- Carries 40 A from the charging cable to one DC pin of the car, thousands of times over.
- Datum: the socket's mouth, on its axis.
- The car's pin is 8 mm. Contact is made by a bought sprung band, 12 mm long, which sits in a 9.2 mm bore at the mouth. A lip in the plug keeps the band in.
- The plastic bore round the socket is 34 mm deep and tapers, from 12.4 mm at the rear to 11.7 mm at the mouth.
- Behind it a retaining plate, 3 mm thick, has a 9 mm hole and must stop the socket from moving back.
- The cable core is 16 mm² of fine copper strand and is crimped on behind the plate.
- Splashes, −25 to 55 °C.
- Two per plug, 8,000 a year.

It is round all over, so it is turned from bar. CuCr1Zr conducts about 80% as well as pure copper but keeps its hardness when warm; silver plating keeps the contact faces clean.

The outside follows the tapered plastic bore. A sleeve of 11.5 mm clears the narrow mouth, and only the last 8 mm grow to 12 mm, where they centre the socket. That shoulder overlaps the edge of the plate's 9 mm hole by 1.5 mm. An 8.5 mm barrel, 16 mm long, passes through the hole.

Inside, the first 12 mm are bored to 9.2 mm for the band. Behind it the bore is 8.7 mm and runs to 25 mm deep, so only the band touches the pin.

The crimp bore is 5.5 mm wide and 14 mm deep, and the core's copper fills about two thirds of it. The barrel has the least copper, 33 mm²: 40 / 33 = 1.2 A/mm².

The model, in build123d:

```python
"""DC socket."""

import math
from build123d import *

DRAFT = 1
FLIP = Rot(180, 0, 0)
PIN_SEAT = 18
SOCKET_L = 63
PIN_FLATS, SOCKET_FLATS, COLLAR = 14, 12, {"dc": 7, "pilot": 1.5}  # for other contacts
PIN_REACH = {"earth": 24, "dc": 21.5, "pilot": 18.5}  # for other contacts
CONTACT_L = {"earth": 35.5, "dc": 34, "pilot": 29}  # earth makes first, the pilot breaks first
CONTACTS = {"dc": (8, 12, 8.5, 5.5, 16), "earth": (6, 9.5, 7, 4.5, 14), "pilot": (3, 6, 3.5, 1.5, 8)}  # pin, body, barrel, its bore and length
SEAT = 8
SOCKET_DEEP = 25
PIN_ROOM = 0.7
BAND_L = 12
BAND_ROOM = 1.2


def lean(height, draft=DRAFT):
    return abs(height) * math.tan(math.radians(draft))


def cut(shape):
    add(shape, mode=Mode.SUBTRACT)


def post(d, z0, z1, draft=0, at=((0, 0),)):
    """Round bosses or holes that narrow by their draft from z0 to z1."""
    one = turned((0, z0), (d / 2, z0), (d / 2 - lean(z1 - z0, draft), z1), (0, z1))
    return [Pos(*place) * one for place in at]


def turned(*profile):
    with BuildPart() as part:
        with BuildSketch(Plane.XZ):
            Polygon(*profile, align=None)
        revolve()
    return part.part


def hexagon(across, high, draft=0):
    with BuildPart() as part:
        with BuildSketch():
            RegularPolygon(across / 2, 6, major_radius=False)
        extrude(amount=high, taper=draft)
    return part.part


def moved(places, shapes):
    return [place * shape for place in places for shape in shapes]


def tapped(d, depth, at=((0, 0),), z=0):
    """Blind threads, down from z, with the tap drill's run-out and point."""
    core = {4: 3.3, 6: 5}[d] / 2
    one = turned((0, z), (d / 2, z), (d / 2, z - depth), (core, z - depth), (core, z - depth - 1.6), (0, z - depth - 1.6 - 0.6 * core))
    return [Pos(*place) * one for place in at]


def socket_profile(kind, length, flats=0):
    """Radius and height along a socket, from its mouth at z = 0: sleeve, then a hexagon, or a round seat and a crimp barrel."""
    _, body, barrel, _, tail = CONTACTS[kind]
    sleeve, widest, step = body / 2 - 0.25, 0.58 * flats or body / 2, SEAT - CONTACT_L[kind]
    seat = [(sleeve - 0.2, 0), (sleeve, -0.2), (sleeve, step + 1), (widest, step), (widest, -length)]
    return seat if flats else seat + [(barrel / 2, -length), (barrel / 2, -length - tail)]


def pin_profile(kind, reach, flats=0):
    """Radius and height along a pin, from its tip at z = 0: pin, collar, seat, and behind a round collar a crimp barrel."""
    pin, body, barrel, _, tail = CONTACTS[kind]
    widest, step, end = 0.58 * flats or body / 2 + 1, -reach - COLLAR[kind], -reach - (PIN_SEAT if flats else SEAT)
    seat = [(pin / 4, 0), (pin / 2, -pin / 3), (pin / 2, -reach), (widest, -reach), (widest, step), (body / 2, step), (body / 2, end)]
    return seat if flats else seat + [(barrel / 2, end), (barrel / 2, end - tail)]


def contact(kind, shape, length, flats=0):
    """A turned contact whose far end takes a crimped wire or, from hexagon bar, an M6 screw."""
    pin, _, _, wire, tail = CONTACTS[kind]
    profile = shape(kind, length, flats)
    end = profile[-1][1]
    with BuildPart() as part:
        add(turned((0, 0), *profile, (0, end)))
        cut(moved([FLIP], tapped(6, 11, z=-end)) if flats else post(wire, end, end + tail - 2))
        if flats:
            add(hexagon(flats, end), mode=Mode.INTERSECT)
        if shape is socket_profile:  # only the sprung band touches the pin
            cut(post(pin + PIN_ROOM, 0, -SOCKET_DEEP) + post(pin + BAND_ROOM, 0, -BAND_L))
    return part.part


PROFILES = {"stack_socket": ("dc", socket_profile, SOCKET_L, SOCKET_FLATS), "stack_pin": ("dc", pin_profile, PIN_REACH["dc"], PIN_FLATS),
            "earth_pin": ("dc", pin_profile, PIN_REACH["earth"], PIN_FLATS), "signal_pin": ("pilot", pin_profile, PIN_REACH["pilot"], 0),
            **{f"{kind}_socket": (kind, socket_profile, CONTACT_L[kind], 0) for kind in CONTACTS}}

result = contact(*PROFILES['dc_socket'])
```
